Each foot of a 71 kg walking robot needs a stiff base that joins the ankle's bracket, the shoe and the sole; with two feet a robot, that is 200 a year. From the ankle's centre (y back, z up), the bracket's flat underside lies at z = -80, 42 mm wide from y = -46 to 44, with M4 threads at x = ±13, y = -36 and 35; the shoe's lower edge, about 3 mm wide, rests at the same height on an outline 118 mm wide from y = -175 to 73, whose rounded corners pass x = ±26 at y = -170 and 69, and the ground is at z = -100, of which the sole needs at least 12 mm. With 6 kg in its hands the robot may put all its weight, 755 N, on one foot, up to 159 mm ahead of the ankle, and the foot must come off from below.

The foot works as a cantilever in front of the bracket, so I choose 7075-T6 and mill it from 6 mm plate. That leaves 14 mm for the sole.

The outline is 120 × 250 mm and gives the shoe's edge a seat all round. For that, toe and heel each end in a straight 16 mm wide. With round tips the plate would end at y = -167 and 65 at x = ±26, 3 to 4 mm inside the shoe's outline, so the edge would barely rest on it in front and not at all behind. With the straights it ends there at y = -172 and 70, 1 to 2 mm outside. A window of 60 × 90 mm in the forefoot saves weight at the end of the leg, where it costs most to swing. It leaves 30 mm on each side at its rear end. At y = -74 the bending moment is 755 × 0.085 = 64 N m on a section modulus of 60 × 6² / 6 = 360 mm³, or about 180 MPa. That is well under half of this alloy's yield.

The four M4 screws come from below, with their heads sunk 4 mm deep. They end flush, and the sole can lie flat on the plate.

CAD program (FreeCAD, mm):

```python
"""Foot plate."""

import math
import FreeCAD as App
import Part
from FreeCAD import Vector

Z = Vector(0, 0, 1)
CLEAR, SINK = 4.5, 7.5  # diameters for an M4 screw and its head


def polar(radius, angle):
    return Vector(radius * math.cos(math.radians(angle)), radius * math.sin(math.radians(angle)), 0)


def outline(corners, z):
    """The face at height z inside a belt round circles (u, v, radius), taken counter-clockwise."""
    spans = []
    for (u0, v0, r0), (u1, v1, r1) in zip(corners, corners[1:] + corners[:1]):
        normal = math.degrees(math.atan2(v1 - v0, u1 - u0) - math.acos((r0 - r1) / math.hypot(u1 - u0, v1 - v0)))
        spans.append((Vector(u0, v0, z) + polar(r0, normal), Vector(u1, v1, z) + polar(r1, normal), normal))
    edges = []
    for (u, v, r), (_, arrive, before), (leave, end, after) in zip(corners, spans[-1:] + spans[:-1], spans):
        sweep = (after - before) % 360
        edges.append(Part.Arc(arrive, Vector(u, v, z) + polar(r, before + sweep / 2), leave).toShape())
        edges.append(Part.LineSegment(leave, end).toShape())
    return Part.Face(Part.Wire(edges))


def oblong(u0, u1, v0, v1, r):
    return [(u0 + r, v0 + r, r), (u1 - r, v0 + r, r), (u1 - r, v1 - r, r), (u0 + r, v1 - r, r)]


def paired(half):
    """A symmetric outline from its right half, listed upward."""
    return half + [(-u, v, r) for u, v, r in reversed(half)]


def slab(start, end, corners):
    return outline(corners, start).extrude(Z * (end - start))


def clearance(places, grip, sink=8):
    """Through holes, counterbored as far as sink over the heads' seats."""
    holes = []
    for point in places:
        holes.append(Part.makeCylinder(CLEAR / 2, grip, point, -Z))
        holes.append(Part.makeCylinder(SINK / 2, sink, point - Z * grip, -Z))
    return holes


FOOT_PLATE_TOP = -80
SOLE_TOP = -86
FOOT_BOLTS = [Vector(x, y, FOOT_PLATE_TOP) for x in (-13, 13) for y in (-36, 35)]


def footprint(inset):
    """Blunt at toe and heel, so that the shoe's edge rests on the corners too."""
    return paired([(8, -136, 41 - inset), (11, -130, 41 - inset), (19, -85, 42 - inset), (19, -17, 42 - inset), (11, 28, 41 - inset), (8, 34, 41 - inset)])


plate = slab(SOLE_TOP, FOOT_PLATE_TOP, footprint(1))
plate = plate.cut(slab(SOLE_TOP, FOOT_PLATE_TOP, oblong(-30, 30, -150, -60, 14)))
for hole in clearance(FOOT_BOLTS, 2):
    plate = plate.cut(hole)

result = plate
Part.show(result)
```
